A vacuum lifter hangs from two soft polyester slings, and their lower eyes go round an M16 bolt between two steel side plates, 38.1 mm apart. I don't want webbing on a bolt thread, so design the sleeve that goes over the bolt.

The two slings lie side by side and take up about 35 mm of that width. Their eyes are 28 mm across inside. Lifter and glass together weigh about 234 kg, and the slings swing a little all the time. The bolt is done up with a lock nut, and tightening it must not pull the side plates together. It hangs outdoors in the wet. 60 a year.

The sleeve gives the slings a smooth, larger round to sit on and acts as a spacer for the bolt.

It is 38.1 mm long, the full gap, so the side plates clamp on its ends and don't bend in when the nut is tightened. The 16.5 mm bore slips over the M16 bolt. The outside is 22 mm, which leaves a 2.75 mm wall and still passes easily through the 28 mm eyes.

The slings' load is 2.3 kN over 35 x 22 mm, about 3 MPa, so S235 is plenty for that. The nut loads the sleeve far more. Between the chamfers each end has 106 mm² to bear on, which yields at about 25 kN, and an M16 8.8 bolt at its usual 200 N m pulls about 62 kN. That would crush the sleeve and let the side plates bend in, so tighten the nut to 50 N m and no more: about 16 kN, or 150 MPa on the ends. A lock nut stays put without a high preload. The sleeve is turned from bar, which gives the smooth surface that the webbing needs, and the edges have a 0.5 mm chamfer. Zinc plating keeps rust from roughening it.

CAD program (CadQuery, mm):

```python
"""Sling sleeve."""

import cadquery as cq

SLING_BOLT = 16
THIMBLE_D = 22
HANGER = (38.1, 4.76, 8)

result = (
    cq.Workplane("XY")
    .workplane(offset=-HANGER[0] / 2)
    .circle(THIMBLE_D / 2)
    .circle((SLING_BOLT + 0.5) / 2)
    .extrude(HANGER[0])
    .edges("%CIRCLE")
    .chamfer(0.5)
)
```
